- Closes the upper end of a 32 mm pneumatic cylinder and lets the rod through. Datum: its lower face, where the piston stops; z up.
- Bore: 32 mm, opening from z 9.0 to 33 mm with a cone at 30° to the axis.
- A flat metal face holds the cover down at z 10.3.
- Rod: 7.96 mm, sliding 14.9 mm. A separate guide above fixes its line, which may lie slightly off the bore's.
- Seals: nitrile U-cup 8 × 14 × 4 on the rod, O-ring 28 × 2 to the bore.
- Piston: its flat top bears outside a 22 mm circle and arrives with up to 643 N.
- Air enters through a 1.1 mm hole in the bore wall at z 2.2 and must not be shut off.
- 8 bar from below, 5 to 60 °C. Yearly need: 3,000.

The rod already has a guide, so a cover fixed in the bore would fight it. This one floats: it is 31.7 mm across in the 32 mm bore, and its O-ring lets it follow the rod. A groove 1.6 mm deep to the bore wall squeezes the 2 mm cord by a fifth.

Acetal makes the cover its own bush, 8.02 mm for the 7.96 mm rod. It is turned from bar, with rim, bush and grooves in one chucking.

The U-cup lies in a 14 mm chamber and snaps in behind an 11.5 mm rim, so no retaining ring is needed. Its lips face the pressure.

The lowest 3.2 mm is a nose 25 mm across, which leaves a ring of space in front of the air hole. The piston lands on it between 22 and 25 mm, where 643 N on 111 mm² is 6 MPa. Near the top the rim widens to 32.7 mm with a 30° cone, so the cover cannot drop into the bore.

The model, in CadQuery:

```python
"""Bore cover."""

import math
import cadquery as cq

EDGE_BREAK = 0.3
BORE = 32
PISTON_D = BORE - 0.3  # acetal closes 0.11 of this at 60 C
STOP_D = 25  # the cover's nose: air gets round it
LAND = 1.5
ROD_HOLE = 8
MOUTH_D = 33  # the top of the bore is wider than the cover's O-ring, which passes it without touching
COVER_D, COVER_FLANGE_D = PISTON_D, MOUTH_D - BORE + PISTON_D
COVER_H = 10.3
NOSE_H = 3.2
COVER_GLAND = 1.6
COVER_GROOVE_W = 2.65
COVER_GROOVE_Z = NOSE_H + LAND
COVER_CONE_Z = COVER_GROOVE_Z + COVER_GROOVE_W + LAND
LEAD_ANGLE = 30  # the cone that seats the cover leads its O-ring into the bore
ROD_BUSH = ROD_HOLE + 0.02
ROD_SEAL_OD, ROD_SEAL_H = 14, 4
SEAL_LIP_D, SEAL_LIP_H = 11.5, 1  # the rod seal snaps in behind this rim
SEAL_ROOM_H = ROD_SEAL_H + 0.4


def slope(degrees):
    return math.tan(math.radians(degrees))


rim, flange, hole = COVER_D / 2, COVER_FLANGE_D / 2, ROD_BUSH / 2
groove = BORE / 2 - COVER_GLAND
cover = (
    cq.Workplane("XZ")
    .polyline([
        (SEAL_LIP_D / 2 + EDGE_BREAK, 0),
        (STOP_D / 2, 0),
        (STOP_D / 2, NOSE_H),
        (rim - EDGE_BREAK, NOSE_H),
        (rim, NOSE_H + EDGE_BREAK),
        (rim, COVER_GROOVE_Z),
        (groove, COVER_GROOVE_Z),
        (groove, COVER_GROOVE_Z + COVER_GROOVE_W),
        (rim, COVER_GROOVE_Z + COVER_GROOVE_W),
        (rim, COVER_CONE_Z),
        (flange, COVER_CONE_Z + (flange - rim) / slope(LEAD_ANGLE)),
        (flange, COVER_H),
        (hole + EDGE_BREAK, COVER_H),
        (hole, COVER_H - EDGE_BREAK),
        (hole, SEAL_LIP_H + SEAL_ROOM_H),
        (ROD_SEAL_OD / 2, SEAL_LIP_H + SEAL_ROOM_H),
        (ROD_SEAL_OD / 2, SEAL_LIP_H),
        (SEAL_LIP_D / 2, SEAL_LIP_H),
        (SEAL_LIP_D / 2, EDGE_BREAK),
    ])
    .close()
    .revolve(360, (0, 0, 0), (0, 1, 0))
)

result = cover
```
